A servo hangs on an engine in rubber pads, and each of its four mounting screws needs a hard stop so that it can be tightened without crushing the rubber. The screw is M2.5, tightened to 0.4 N m, with a 6 mm washer on top. Measured from the pad's underside, the pad is 5.4 mm thick with a 3.2 mm hole. Inside it, a rubber liner of 3.4 mm bore sits in a 5 mm hole in the metal flange, which the stop must never touch. The washer should squeeze the pad by 0.5 to 1 mm, and the stop must not pull through upward. It lives outdoors at -40 to +90 °C. We need 4,800 a year.

The screw pulls with about 0.4 / (0.2 x 0.0025) = 800 N, and nearly all of it goes through this sleeve. I turn it from C360 brass, which cuts quickly and doesn't rust. With a 2.7 mm bore for the screw and 3.7 mm outside, the tapered end is the weakest section at 4.45 mm², so it sees 180 MPa. Half-hard bar yields at about 300.

The sleeve reaches 4.6 mm above the pad's underside. The washer therefore squeezes the pad by 0.8 mm before it meets metal. At 3.7 mm the outside stretches the pad's hole and squeezes the liner's wall from 0.8 to 0.65 mm, so the rubber holds the eyelet in place before the screw is in.

A 4.8 mm rim, 0.5 thick, stops it under the pad. The other end tapers over 0.3 mm, but only to 3.6 mm, which is still wider than the pad's 3.2 mm hole. To open the rubber, a pointed plug, 3.6 mm at its base, stands on this end with a 2.6 mm stem in the bore while the eyelet is pushed in, and is then pulled out at the top. The rim's outer edge is rounded and its bore is belled. Tumbling takes off the burrs.

The part in FreeCAD (millimetres):

```python
"""Eyelet."""

import FreeCAD as App
import Part
from FreeCAD import Vector

LEAD_IN = 0.3
EYELET_D, EYELET_BORE, EYELET_L, EYELET_RIM, EYELET_RIM_T, EYELET_R, EYELET_MOUTH = 3.7, 2.7, 4.6, 4.8, 0.5, 0.3, 0.35
EYELET_END = 0.05


def turned(points):
    """A half section of (radius, z) points, revolved about z."""
    corners = [Vector(x, 0, z) for x, z in points]
    section = Part.Face(Part.makePolygon(corners + corners[:1]))
    return section.revolve(Vector(0, 0, 0), Vector(0, 0, 1), 360)


r, bore = EYELET_D / 2, EYELET_BORE / 2
eyelet = turned([(bore + EYELET_MOUTH, -EYELET_RIM_T), (EYELET_RIM / 2, -EYELET_RIM_T), (EYELET_RIM / 2, 0), (r, 0), (r, EYELET_L - LEAD_IN),
                 (r - EYELET_END, EYELET_L), (bore, EYELET_L), (bore, EYELET_MOUTH - EYELET_RIM_T)])
rim_edges = [e for e in eyelet.Edges
             if isinstance(e.Curve, Part.Circle)
             and abs(e.Curve.Radius - EYELET_RIM / 2) < 1e-4
             and abs(e.Curve.Center.z + EYELET_RIM_T) < 1e-4]
eyelet = eyelet.makeFillet(EYELET_R, rim_edges)

result = eyelet
Part.show(result)
```
